This part is the top of a spraying drone's outrunner motor. It joins magnet ring, shaft and propeller hub, and turns at up to 4400 rpm.

z = 0 is the top of the upper bearing's inner ring, 17 mm across, which the part must press on.
- Shaft: 12.04 mm where it is gripped, with a 16 mm head that bears down at z = 14.
- Magnet ring: 101 mm bore, 104 outside, top at z = 3; inside the bore its magnets reach up to z = -3. It has to be held true.
- Windings reach up to z = 0 within 46 mm of the axis; the stator's teeth reach z = -3 at 48 mm.
- Propeller hub: flat underside at z = 7, reaching 54 mm out; a 20 mm bore; holes for M4 at (±11, ±11).
- Lift 234 N, torque 11 N m at peak.
- Cooling air must pass through.
- Rain and spray enter the motor. 1600 a year.

Everything here has to run true to one axis, so the cap is turned from 6061 bar; only vents and threads are milled. It is anodised against rain and spray, and the sizes of the fits hold after that.

The central boss is bored 12 mm over 13.5 mm of length for the press fit. Outside it is 19.92 mm and centres the propeller hub. Below, a ring 16 mm across stands 1 mm proud and meets the bearing's inner ring alone, while the disc clears the windings by 1 mm. The lift goes from the hub's screws through the thick middle and the boss to the shaft's head, so the vented part of the disc carries little but torque.

The disc is 4 mm thick, with eight 18 mm vents on a 36 mm radius. The webs between them are 9.5 mm wide. At 11 N m each takes 38 N, a few MPa.

At the rim, a skirt of 101.08 mm is pressed 5.5 mm deep into the magnet ring, and a shoulder rests on the ring's top. The middle stands 2 mm above the rim, so the hub sits on it and touches nothing further out. Four M4 threads go through this thicker part.

CAD program (build123d, mm):

```python
"""Rotor cap. z = 82 here is the top of the bearing's inner ring, the brief's z = 0."""

import math
from build123d import *

MOTOR_D = 104
SHAFT_D = 12
YOKE_Z, YOKE_BORE = (56, 85), 101
SKIRT_Z, SKIRT_BORE, SKIRT_TIGHT = 79.5, 97, 0.08  # the cap's skirt is pressed into the magnet ring
CAP_Z, CAP_RIM, CAP_TOP, CAP_VENTS, CAP_VENT_R, CAP_VENT_D = 83, 87, 89, 8, 36, 18
SHAFT_HEAD_D = 16
PILOT_D, PILOT_TOP = 20, 96  # the cap's boss grips the shaft and centres the blade hub
HUB_SCREWS = [(x, y) for x in (-11, 11) for y in (-11, 11)]


def turned(profile, at=Plane.XY, mode=Mode.ADD):
    """Revolves (radius, z) corners about the plane's normal."""
    with BuildSketch(Plane(at.origin, at.x_dir, -at.y_dir)) as section:
        Polygon(*profile, align=None)
    revolve(section.sketch, Axis(at.origin, at.z_dir), mode=mode)


def holes(places, d, z0, z1, at=Plane.XY, mode=Mode.SUBTRACT):
    with BuildSketch(at.offset(min(z0, z1))) as pattern:
        with Locations(*places):
            Circle(d / 2)
    extrude(pattern.sketch, abs(z1 - z0), mode=mode)


def polar(r, angle):
    return r * math.cos(math.radians(angle)), r * math.sin(math.radians(angle))


SKIRT_R = (YOKE_BORE + SKIRT_TIGHT) / 2
CAP_PROFILE = [(SHAFT_HEAD_D / 2, CAP_Z - 1), (SHAFT_HEAD_D / 2, CAP_Z), (SKIRT_BORE / 2, CAP_Z), (SKIRT_BORE / 2, SKIRT_Z), (SKIRT_R - 0.5, SKIRT_Z), (SKIRT_R, SKIRT_Z + 0.5),
               (SKIRT_R, YOKE_Z[1]), (MOTOR_D / 2, YOKE_Z[1]), (MOTOR_D / 2, CAP_RIM - 1), (MOTOR_D / 2 - 1, CAP_RIM), (24, CAP_RIM), (22, CAP_TOP),
               (PILOT_D / 2 - 0.04, CAP_TOP), (PILOT_D / 2 - 0.04, PILOT_TOP - 0.5), (PILOT_D / 2 - 0.54, PILOT_TOP)]
CAP_BORE = [(SHAFT_D / 2 + 0.5, PILOT_TOP), (SHAFT_D / 2, PILOT_TOP - 0.5), (SHAFT_D / 2, CAP_Z - 1)]


def cap_vents():
    return [polar(CAP_VENT_R, 360 * (k + 0.5) / CAP_VENTS) for k in range(CAP_VENTS)]


with BuildPart() as cap:
    turned([*CAP_PROFILE, *CAP_BORE])
    holes(HUB_SCREWS, 4, CAP_Z, CAP_TOP)
    holes(cap_vents(), CAP_VENT_D, CAP_Z, CAP_TOP)

result = cap.part
```
